Under a spray drone's tank, one manifold must feed four nozzles and aim them. Two spray 40° fans and two 25° fans; together they must cover 85° across the track. Each tip is turned 5° in its nut, so that fans can overlap without meeting. The nozzle bodies have M10 x 1 threads 9 mm long, 17 mm hexagons and 10 x 1.5 mm O-rings, as has the hose elbow, which arrives from the right. The tank's flat underside is about 95 mm wide and offers two M5 inserts, 15 mm to each side of the centreline, standing 2 mm proud. From the line through them there is room for 19 mm forward and 37 mm aft. Pressure reaches 4 bar, with farm chemicals inside and out. One per machine, 120 machines a year.

The outer fans must end at 42.5°, so the 25° tips point 30° outward. The 40° tips point 10° outward, overlapping each other and the outer pair. The steps are then all 20°, and the underside becomes four equal flats, each square to its nozzle. Lying 62 mm from a common centre they are 21.9 mm wide, enough for the hexagon's 19.6 mm corners.

One 8 mm gallery, drilled 64 mm in from the right, meets four 5 mm feeds. It stops blind just past the last, so nothing needs plugging. Each port is tapped M10 x 1 with a countersink that squeezes its O-ring.

Acetal resists the liquid, cuts cleanly and holds threads at 4 bar. At this volume it is milled from solid: 81 mm wide, 24 mm long and 40 mm deep, with an 8 mm ear in front for the two M5 screws.

The part in FreeCAD (millimetres):

```python
"""Nozzle block. One gallery from the side feeds four ports.

Drawn upside down: z = 0 lies on the tank's inserts and z points to the ground, x forward and y to the right.
The line through the inserts is at x = 22.
"""

import math
import FreeCAD as App
import Part
from FreeCAD import Vector


def sin(angle):
    return math.sin(math.radians(angle))


def cos(angle):
    return math.cos(math.radians(angle))


CLEAR = {3: 3.4, 4: 4.5, 5: 5.5, 6: 6.1}
PITCH = {3: 0.5, 4: 0.7, 5: 0.8, 6: 1}
BLOCK_L = 24
BLOCK_H = 40
BLOCK_EAR_X = 32
BLOCK_EAR_T = 8
BLOCK_SCREWS = [(22, 15), (22, -15)]
NOZZLE_STEP = 20
NOZZLE_R = 62
NOZZLE_FEED_D = 5
NOZZLE_ANGLES = [NOZZLE_STEP * (k - 1.5) for k in range(4)]
BLOCK_R = NOZZLE_R / cos(NOZZLE_STEP / 2)
BLOCK_W, FAN_Z = 2 * BLOCK_R * sin(2 * NOZZLE_STEP), BLOCK_H - BLOCK_R
GALLERY_Z, GALLERY_D, GALLERY_L = 10, 8, 64
FITTING_D = 10
FITTING_TAP = 10.5
FITTING_DRILL = 12.5
PORT_SEAT_D = 14.2


def across(y, z=0, x=0):
    """z points along +y."""
    return App.Placement(Vector(x, y, z), App.Rotation(Vector(1, 0, 0), -90))


def nozzle(angle):
    turn = App.Rotation(Vector(1, 0, 0), angle)
    return App.Placement(Vector(0, 0, FAN_Z) + turn.multVec(Vector(0, 0, NOZZLE_R)), turn)


NOZZLES = [nozzle(a) for a in NOZZLE_ANGLES]
NOZZLE_FEEDS = [NOZZLE_R - (GALLERY_Z - FAN_Z) / cos(a) for a in NOZZLE_ANGLES]
BLOCK_INLET = across(BLOCK_W / 2, GALLERY_Z)


def drilled_hole(d, depth):
    """A blind hole with the drill's point, down from z = 0."""
    hole = Part.makeCylinder(d / 2, depth, Vector(0, 0, -depth))
    point = Part.makeCone(0, d / 2, 0.3 * d, Vector(0, 0, -depth - 0.3 * d))
    return hole.fuse(point).removeSplitter()


def tapped(d, thread, drilled):
    """A blind tapped hole, down from z = 0."""
    core = d - (1 if d == FITTING_D else PITCH[d])
    hole = Part.makeCylinder(d / 2, thread, Vector(0, 0, -thread))
    return hole.fuse(drilled_hole(core, drilled)).removeSplitter()


def block_outline():
    """Seen from the front: a flat for each nozzle."""
    points = [(-BLOCK_W / 2, 0), (BLOCK_W / 2, 0)]
    points += [(BLOCK_R * sin(NOZZLE_STEP * k), FAN_Z + BLOCK_R * cos(NOZZLE_STEP * k)) for k in (2, 1, 0, -1, -2)]
    points.append(points[0])
    return Part.Face(Part.makePolygon([Vector(-BLOCK_L / 2, y, z) for y, z in points]))


block = block_outline().extrude(Vector(BLOCK_L / 2 + BLOCK_EAR_X, 0, 0))
block = block.cut(Part.makeBox(BLOCK_EAR_X, 2 * BLOCK_W, BLOCK_H, Vector(BLOCK_L / 2, -BLOCK_W, BLOCK_EAR_T)))

fitting = tapped(FITTING_D, FITTING_TAP, FITTING_DRILL)
seat = Part.makeCone(0, PORT_SEAT_D / 2, PORT_SEAT_D / 2, Vector(0, 0, -PORT_SEAT_D / 2))
for place in NOZZLES + [BLOCK_INLET]:
    block = block.cut(fitting.transformed(place.toMatrix()))
    block = block.cut(seat.transformed(place.toMatrix()))
for place, depth in zip(NOZZLES, NOZZLE_FEEDS):
    block = block.cut(drilled_hole(NOZZLE_FEED_D, depth).transformed(place.toMatrix()))
block = block.cut(drilled_hole(GALLERY_D, GALLERY_L).transformed(BLOCK_INLET.toMatrix()))
for x, y in BLOCK_SCREWS:
    block = block.cut(Part.makeCylinder(CLEAR[5] / 2, BLOCK_EAR_T + 2, Vector(x, y, -1)))

result = block.removeSplitter()
Part.show(result)
```
